Close the back of a servo motor's frame, hold its rear bearing and carry the encoder. Measure from the frame's rear face, mm, plus rearward; places seen from the shaft end. The frame is 180 square with corner channels from 57 off the axis, R14. It is bored 166 by 8.5 deep, with M8 threads at (47, 78) and each quarter turn, a 5 mm dowel at (-37, 81) standing out 4, and a 162 x 2.5 O-ring. A steel bearing liner, 86 outside, lies from -21 to 3. The 28 mm shaft tail passes through. The winding's end turns reach back to -8.4 and leave 104 mm free inside them. The encoder cover seats at 8, bored 76, with a 72.5 x 2 O-ring and M4 screws on an 82 square. The encoder's spring is flat at 14, with two M3 screws at radius 32, at 135° and 315°. The bearing brings 440 N radial and 180 N axial at 115 °C. Yearly need: 2,000.

Everything here must run true to one axis, and the bearing seat must not open at 115 °C. The bracket is therefore an A356 gravity die casting round the steel liner. The liner's bore and the 165.92 mm spigot are turned in one clamping.

The plate is 8 mm thick and follows the frame's outline, corner channels included. Behind the liner a 5 mm floor takes the axial load, with a 29 mm hole for the shaft's tail. Eight low ribs, 7 mm wide and 3.5 mm high, run from hub to spigot. The diagonal ones lie under the cover's M4 threads: these are 8 mm deep, as deep as the plate, so without the ribs they would open into the motor.

On the back a 76 mm register, 6 mm high, centres the cover and holds its O-ring. Two pads inside it carry the M3 threads in the same turned plane. Two M6 threads jack the bracket off the frame.

CAD program (FreeCAD, mm):

```python
"""Rear bracket. Z runs along the shaft, plus toward the shaft end, so against the brief's measure; the frame's rear face lies at z = -286."""

import FreeCAD as App
import Part
from FreeCAD import Vector
import math

SIDE = 180
RIBS = 8
CAST_STOCK, CAST_DRAFT, CAST_FILLET = 1.5, 2, 1.8
LEAD_IN = 0.5
FRAME_REAR = -286
ARM = 57  # half width of each side, between the corner channels
CHANNEL_R = 14
SPIGOT_D, SPIGOT_L, SPIGOT_ID, SPIGOT_PLAY = 166, 8, 154, 0.08
RING_D = 162
RING_GROOVE_W = 3.2
RING_GROOVE_AT = 2.4
BOLT_AT = (47, 78)
DOWEL_AT = (-37, 81)
DOWEL_D = 5
DOWEL_OUT = 4
JACK_D = 6  # two threads, to jack the bracket off the frame
REAR_BEARING, REAR_BEARING_Z = (35, 80, 21), -286  # 6307; its rear face
REAR_STOP_Z = REAR_BEARING_Z + REAR_BEARING[2]
SLEEVE_T, SLEEVE_STOCK = 3, 1  # knurled steel liners are cast into the hubs, and bored in one clamping with the spigots
SEAT_PLAY = 0.02  # G6: the outer rings slide in
WAVE_H = 3
TAIL_D = 28
BRACKET_REAR = -294
BRACKET_HUB_D, BRACKET_RIB_T, BRACKET_RIB_H = 98, 7, 3.5  # the diagonal ribs take the cover screws
REGISTER_D, REGISTER_ID, REGISTER_H = 76, 66, 6  # for the encoder cover
REGISTER_Z = BRACKET_REAR - REGISTER_H
COVER_GROOVE_D, COVER_GROOVE_W, COVER_GROOVE_AT = 72.8, 2.5, 2.4  # the ring is squeezed by 20%
PAD_D = 9
COVER_SCREW_PITCH = 82
LEAF_OUTER_R = 32
LEAF_ANGLE = 45
CLEARANCE = {2: 2.2, 3: 3.4, 4: 4.5, 5: 5.5, 8: 9}


def polar(r, degrees):
    return r * math.cos(math.radians(degrees)), r * math.sin(math.radians(degrees))


def circle_of(r, count, start=0):
    return [polar(r, start + 360 * k / count) for k in range(count)]


def square_of(pitch):
    return [(x * pitch / 2, y * pitch / 2) for x, y in ((1, 1), (-1, 1), (-1, -1), (1, -1))]


BOLTS = [BOLT_AT, (-BOLT_AT[1], BOLT_AT[0]), (-BOLT_AT[0], -BOLT_AT[1]), (BOLT_AT[1], -BOLT_AT[0])]
JACKS = [(-BOLT_AT[0], BOLT_AT[1]), (BOLT_AT[0], -BOLT_AT[1])]
COVER_SCREWS = square_of(COVER_SCREW_PITCH)
LEAF_OUTER = circle_of(LEAF_OUTER_R, 2, LEAF_ANGLE + 90)


def rounds(d, z0, z1, at=((0, 0),)):
    """Cylinders or holes along Z, from z0 to z1."""
    return [Part.makeCylinder(d / 2, abs(z1 - z0), Vector(x, y, min(z0, z1))) for x, y in at]


def drafted(d, z0, z1, at=((0, 0),), draft=CAST_DRAFT):
    """Cast bosses or cored holes along Z, d across at z0 and narrowing toward z1."""
    small = d / 2 - abs(z1 - z0) * math.tan(math.radians(draft))
    low, high = (d / 2, small) if z1 > z0 else (small, d / 2)
    return [Part.makeCone(low, high, abs(z1 - z0), Vector(x, y, min(z0, z1))) for x, y in at]


def half_section(points):
    """The section of a round piece from (diameter, z) corners, to be revolved about Z."""
    corners = [Vector(d / 2, 0, z) for d, z in points]
    return Part.Face(Part.makePolygon(corners + corners[:1]))


def inside_corners(part):
    """The edges at which two faces meet in a hollow corner."""
    corners = []
    for edge in part.Edges:
        faces = part.ancestorsOfType(edge, Part.Face)
        if edge.Degenerated or len(faces) != 2:
            continue
        middle = edge.valueAt((edge.FirstParameter + edge.LastParameter) / 2)
        n = [face.normalAt(*face.Surface.parameter(middle)) for face in faces]
        if math.degrees(n[0].getAngle(n[1])) > 10 and part.isInside(middle + (n[0] - n[1]) * 0.05, 1e-6, False):
            corners.append(edge)
    return corners


def cross_outline(z, inset=0):
    """The square with its four corner channels, which frame and rear bracket share."""
    side, arm = SIDE / 2 - inset, ARM - inset
    far, near = SIDE / 2 - 1, ARM - 1  # centres of the 1 mm corner rounds
    channel = ARM + CHANNEL_R
    bend = (1 - inset) * math.sqrt(0.5)
    hollow = channel - (CHANNEL_R + inset) * math.sqrt(0.5)
    quarter = [
        (side, -near), (side, near),
        (far + bend, near + bend), (far, arm),
        (channel, arm), (hollow, hollow), (arm, channel),
        (arm, far), (near + bend, far + bend), (near, side),
    ]
    edges = []
    for k in range(4):
        turn = App.Rotation(Vector(0, 0, 1), 90 * k)
        p = [turn.multVec(Vector(x, y, z)) for x, y in quarter]
        edges += [
            Part.LineSegment(p[0], p[1]).toShape(),
            Part.Arc(p[1], p[2], p[3]).toShape(),
            Part.LineSegment(p[3], p[4]).toShape(),
            Part.Arc(p[4], p[5], p[6]).toShape(),
            Part.LineSegment(p[6], p[7]).toShape(),
            Part.Arc(p[7], p[8], p[9]).toShape(),
        ]
    return Part.Wire(edges)


def spigot_profile(face, way, d=SPIGOT_D, length=SPIGOT_L):
    """A spigot's outside from its end back to the face that it stands on."""
    end = face + way * length
    return [(d - SPIGOT_PLAY - 2 * LEAD_IN, end), (d - SPIGOT_PLAY, end - way * LEAD_IN), (d - SPIGOT_PLAY, face)]


def ring_groove(face, way, root=RING_D, at=RING_GROOVE_AT, width=RING_GROOVE_W):
    near, far = face + way * at, face + way * (at + width)
    return half_section([(root, near), (root + 6, near), (root + 6, far), (root, far)])


def drafted_ribs(z, inner, outer, thickness, height):
    middle, length = (inner + outer) / 4, (outer - inner) / 2 + 4
    inset = height * math.tan(math.radians(CAST_DRAFT))
    x0, x1, side = middle - length / 2, middle + length / 2, thickness / 2
    rib = Part.makeWedge(x0, 0, -side, -side + inset, x0 + inset,
                         x1, height, side, side - inset, x1 - inset)
    rib.rotate(Vector(0, 0, 0), Vector(1, 0, 0), 90)
    rib.translate(Vector(0, 0, z))
    return [rib.rotated(Vector(0, 0, 0), Vector(0, 0, 1), 360 * k / RIBS) for k in range(RIBS)]


REAR_SLEEVE = (REAR_BEARING[1] + 2 * SLEEVE_T, REAR_BEARING[1] + SEAT_PLAY, REAR_BEARING[2] + WAVE_H)
REAR_ROUGH_D = REAR_BEARING[1] - 2 * SLEEVE_STOCK
SWING = 240  # clears the bracket's corners
REAR_FLOOR_Z = REAR_BEARING_Z - WAVE_H


def bracket_casting():
    """The rear bracket as it leaves the die, with its liner in it and stock on all that is turned. The die parts at the face toward the frame."""
    parting, back, hub_end = FRAME_REAR + CAST_STOCK, BRACKET_REAR - CAST_STOCK, REAR_STOP_Z + CAST_STOCK
    inset = (parting - back) * math.tan(math.radians(CAST_DRAFT))
    casting = Part.makeLoft([cross_outline(back, inset), cross_outline(parting)], True, True)
    casting = casting.fuse(drafted(SPIGOT_D + 2 * CAST_STOCK, parting, parting + SPIGOT_L)).removeSplitter()
    casting = casting.cut(drafted(SPIGOT_ID, parting + SPIGOT_L, FRAME_REAR))
    casting = casting.fuse(drafted(BRACKET_HUB_D + 2, FRAME_REAR, hub_end)).removeSplitter()
    casting = casting.fuse(drafted_ribs(FRAME_REAR, BRACKET_HUB_D, SPIGOT_ID, BRACKET_RIB_T, BRACKET_RIB_H)).removeSplitter()
    casting = casting.cut(rounds(REAR_ROUGH_D, hub_end, REAR_FLOOR_Z + CAST_STOCK))
    casting = casting.cut(drafted(TAIL_D - 2, REAR_FLOOR_Z + CAST_STOCK, back))
    casting = casting.fuse(drafted(REGISTER_D + 2 * CAST_STOCK, back, back - REGISTER_H)).removeSplitter()
    casting = casting.cut(drafted(REGISTER_ID, back - REGISTER_H, BRACKET_REAR))
    casting = casting.fuse(drafted(PAD_D, BRACKET_REAR, back - REGISTER_H, LEAF_OUTER)).removeSplitter()
    casting = casting.Solids[0]
    return casting.makeFillet(CAST_FILLET, inside_corners(casting))


BRACKET_BORE = [(REAR_SLEEVE[0], REAR_FLOOR_Z), (TAIL_D + 1, REAR_FLOOR_Z), (TAIL_D + 1, BRACKET_REAR)]
COVER_THREAD_DEPTH, PAD_THREAD_DEPTH = 8, 6.5

bracket = bracket_casting()
for section in (
    half_section([(0, -250), (0, REAR_STOP_Z), (SPIGOT_ID - 4, REAR_STOP_Z), (SPIGOT_ID - 4, FRAME_REAR + SPIGOT_L),
                  *spigot_profile(FRAME_REAR, 1), (SWING, FRAME_REAR), (SWING, -250)]),
    half_section([(0, -310), (0, REGISTER_Z), *spigot_profile(BRACKET_REAR, -1, REGISTER_D, REGISTER_H),
                  (SWING, BRACKET_REAR), (SWING, -310)]),
    half_section([(0, REAR_STOP_Z), (REAR_SLEEVE[0], REAR_STOP_Z), *BRACKET_BORE, (0, BRACKET_REAR)]),
    ring_groove(FRAME_REAR, 1),
    ring_groove(BRACKET_REAR, -1, COVER_GROOVE_D, COVER_GROOVE_AT, COVER_GROOVE_W),
):
    bracket = bracket.cut(section.revolve(Vector(0, 0, 0), Vector(0, 0, 1), 360))
bracket = bracket.cut(rounds(CLEARANCE[8], FRAME_REAR, BRACKET_REAR, BOLTS))
bracket = bracket.cut(rounds(DOWEL_D + 0.1, FRAME_REAR, FRAME_REAR - DOWEL_OUT - 1, [DOWEL_AT]))
bracket = bracket.cut(rounds(JACK_D, FRAME_REAR, BRACKET_REAR, JACKS))
bracket = bracket.cut(rounds(4, BRACKET_REAR, BRACKET_REAR + COVER_THREAD_DEPTH, COVER_SCREWS))
bracket = bracket.cut(rounds(3, REGISTER_Z, REGISTER_Z + PAD_THREAD_DEPTH, LEAF_OUTER))

result = bracket.removeSplitter()
Part.show(result)
```
